Please design the operator's panel of a radio-controlled mower. It spans the machine between two upright brackets, and people stand at its low front edge.

Datum: the mid-plane, at the lower fixing screw; x away from the operator, z up.

- Brackets: inner faces at ±274 mm, each with clearance holes for M6 at (0, 0) and (40, 16).
- Three warning lamps, 112 × 52 mm, each with two M4 screws 80 mm apart and a lead between them. They must be seen from afar.
- An emergency stop with a 40 mm head and a key switch, both for 22.3 mm holes, and a 12 mm toggle switch. They reach up to 47 mm behind the face.
- With lamps on, stay below z = 65. The engine's starter begins at z = −104.

The stop button may be struck with 300 N. Rain falls on the panel. 300 a year.

Lamps want to face up and outward, switches want to face the operator. One 2 mm DC01 sheet, laser-cut and folded, gives both: a lamp face sloping at 22°, and a switch face folded down by another 48°.

The lamp face is 114 mm deep. The lamps sit 145 mm apart, which leaves 33 mm between them, and each has a 10 mm hole for its lead.

All three switches are on one half, where the steep face is 86 mm deep; at the far end of the other half it is only 45 mm. The fold between the faces stiffens the span against a blow on the stop button, and the rear edge is folded down as well.

The ends fold down into flanges whose outer faces are 547 mm apart. Each has two 8.7 mm holes for M6 clinch nuts, so the panel is screwed on from outside the brackets. Flanges that filled the 548 mm between the brackets would have no play, and paint and the folds' tolerance would make them jam. The screws draw up the half millimetre at each end.

The part in CadQuery (millimetres):

```python
"""Panel. The brief's datum, the lower fixing screw at the mid-plane, lies at (98, 0, 556) here."""

import math
import cadquery as cq

SIDES = (-1, 1)
CLEAR = {3: 3.4, 4: 4.5, 5: 5.5, 6: 6.6, 8: 9, 10: 11, 12: 13.5}  # clearance holes
CLINCH = {5: (6.4, 8.7, 2), 6: (8.7, 11, 4), 8: (10.5, 12.7, 5.5)}  # clinch nuts: hole, outside, height
CLINCH_HOLE = CLINCH[6][0]
EDGE_BREAK = 0.3  # on the cut edges of sheet that a hand meets
INNER_Y = 330
PLATE_T = 4
OUTER_Y = INNER_Y + PLATE_T
RAIL = ((-100, 350), (60, 350), (1085, 197))  # top of the side plates
TAIL_X, TAIL_TOP = (980, RAIL[2][0]), 190
TUBE_D = 22
FOOT = (60, 66, 8)
FOOT_Y = 308
FOOT_X = TAIL_X[1] - FOOT[0] / 2
HOOP = ((-150, OUTER_Y + TUBE_D / 2, 203), (-150, OUTER_Y + TUBE_D / 2, 352), (110, 288, 612), (575, 288, 612), (952, 268, 501), (FOOT_X, FOOT_Y, TAIL_TOP + FOOT[2] / 2))
HANGER_T = 3
HANGER_Y = HOOP[2][1] - TUBE_D / 2 - HANGER_T
PANEL_T, PANEL_EDGE, PANEL_SLOPE, PANEL_L, PANEL_FOLD = 2, (52, 561), 22, 114, 48
PANEL_HALF = HANGER_Y - 2 * PANEL_T - 0.5  # leaves play at each end for paint and the folds' tolerance
PANEL_SCREWS = ((98, 556), (138, 572))
LAMP_AT = 62
LAMP_Y = (145, 0, -145)
LAMP_SCREWS = 80
SWITCH_DOWN, KEY_Y, TOGGLE_Y, STOP_Y, SWITCH_HOLE = 27, 238, 135, 45, 22.3
PANEL_PLANE = cq.Plane((PANEL_EDGE[0], 0, PANEL_EDGE[1]), (1, 0, 0), (0, 0, 1)).rotated((0, -PANEL_SLOPE, 0))  # underside of the lamps' face


def outline(*corners):
    """A sketch through corners (x, y) or (x, y, radius), counterclockwise."""
    sketch = cq.Sketch().polygon([c[:2] for c in corners + corners[:1]])
    for x, y, radius in [c for c in corners if len(c) > 2]:
        sketch = sketch.reset().vertices(cq.selectors.NearestToPointSelector((x, y, 0))).fillet(radius)
    return sketch.reset()


def bend(plane, a, b, t, angle):
    """The bend along edge a-b of a sheet that lies on plane, left of that edge; it folds down by angle.
    Gives the bend, and the plane of its flange: origin at b, x toward a, y away from the bend."""
    start, end = plane.toWorldCoords(a), plane.toWorldCoords(b)
    edge = cq.Plane(end, start - end, plane.zDir)
    solid = (
        cq.Workplane(cq.Plane(start, end - start, edge.yDir))
        .rect(math.dist(a, b), t, centered=False)
        .revolve(angle, (0, -t), (1, -t))
    )
    turn = math.radians(angle)
    flat = cq.Workplane(edge).transformed(
        rotate=(-angle, 0, 0), offset=(0, t * math.sin(turn), t * math.cos(turn) - t)
    )
    return solid, flat.plane


def flange(plane, a, b, t, angle, reach, radius=3):
    """That bend with a plain flange of this reach beyond it."""
    solid, flat = bend(plane, a, b, t, angle)
    width = math.dist(a, b)
    face = outline((0, 0), (width, 0), (width, reach, radius), (0, reach, radius))
    return solid.union(cq.Workplane(flat).placeSketch(face).extrude(t))


def shared_edges(face, other):
    """The edges where two faces meet."""
    others = other.Edges()
    return [e for e in face.Edges() if any(e.isSame(o) for o in others)]


def smooth(face, other):
    """Whether two faces run into each other without a corner."""
    return any(
        face.normalAt(e.positionAt(0.5)).dot(other.normalAt(e.positionAt(0.5))) > 0.999
        for e in shared_edges(face, other)
    )


def cut_edges(sheet):
    """The edges round both sides of a folded sheet, each with the two faces that meet there.
    Round holes are left out."""
    faces = sorted(sheet.Faces(), key=lambda f: f.Area())
    skins = [faces.pop(), faces.pop()]
    for skin in skins:
        for other in [f for f in faces if smooth(skin, f)]:
            faces.remove(other)
            skins.append(other)
    return [
        (edge, side, cut) for cut in faces for side in skins for edge in shared_edges(side, cut)
        if len(edge.Vertices()) > 1]


def edge_break(edge, side, cut):
    """The wedge that comes off a straight or round edge."""
    start = edge.startPoint()
    a, b = (face.normalAt(start) * EDGE_BREAK for face in (side, cut))
    section = cq.Face.makeFromWires(
        cq.Wire.makePolygon([start + a + b, start + a - b * 2, start + b - a * 2], close=True)
    )
    if edge.geomType() == "LINE":
        return cq.Solid.extrudeLinear(section, edge.endPoint() - start)
    center = edge.arcCenter()
    axis = (start - center).cross(edge.tangentAt(0))
    return cq.Solid.revolve(section, math.degrees(edge.Length() / edge.radius()), center, center + axis)


def deburred(sheet):
    """A laser-cut piece with its edges broken."""
    piece = sheet.val()
    return cq.Workplane(obj=piece.cut(*[edge_break(*found) for found in cut_edges(piece)]).clean())


SWITCH_BEND, SWITCH_PLANE = bend(PANEL_PLANE, (0, PANEL_HALF), (0, -PANEL_HALF), PANEL_T, PANEL_FOLD)  # back of the steep face


def panel_blank():
    t, half = PANEL_T, PANEL_HALF
    lamp_face = (
        outline((0, -half), (PANEL_L, -half), (PANEL_L, half), (0, half))
        .push([(LAMP_AT, y + s * LAMP_SCREWS / 2) for y in LAMP_Y for s in SIDES])
        .circle(CLEAR[4] / 2, mode="s")
        .reset()
        .push([(LAMP_AT, y) for y in LAMP_Y])
        .circle(10 / 2, mode="s")
        .reset()
    )
    switch_face = (
        outline((0, 0), (2 * half, 0), (2 * half, 86, 5), (half + 22, 86, 10), (half - 54, 45, 10), (0, 45, 5))  # cut back over the recoil starter
        .push([(half + y, SWITCH_DOWN) for y in (KEY_Y, STOP_Y)])
        .circle(SWITCH_HOLE / 2, mode="s")
        .reset()
        .push([(half + TOGGLE_Y, SWITCH_DOWN)])
        .circle(12.2 / 2, mode="s")
        .reset()
    )
    screws = cq.Workplane("XZ").pushPoints(PANEL_SCREWS).circle(CLINCH_HOLE / 2).extrude(HANGER_Y, both=True)
    return (
        cq.Workplane(PANEL_PLANE).placeSketch(lamp_face).extrude(t)
        .union(SWITCH_BEND)
        .union(cq.Workplane(SWITCH_PLANE).placeSketch(switch_face).extrude(t))
        .union(flange(PANEL_PLANE, (PANEL_L, -half), (PANEL_L, half), t, 90 - PANEL_SLOPE, 9))
        .union(flange(PANEL_PLANE, (14, -half), (PANEL_L - 16, -half), t, 90, 32))
        .union(flange(PANEL_PLANE, (PANEL_L - 16, half), (14, half), t, 90, 32))
        .cut(screws)
    )


result = deburred(panel_blank())
```
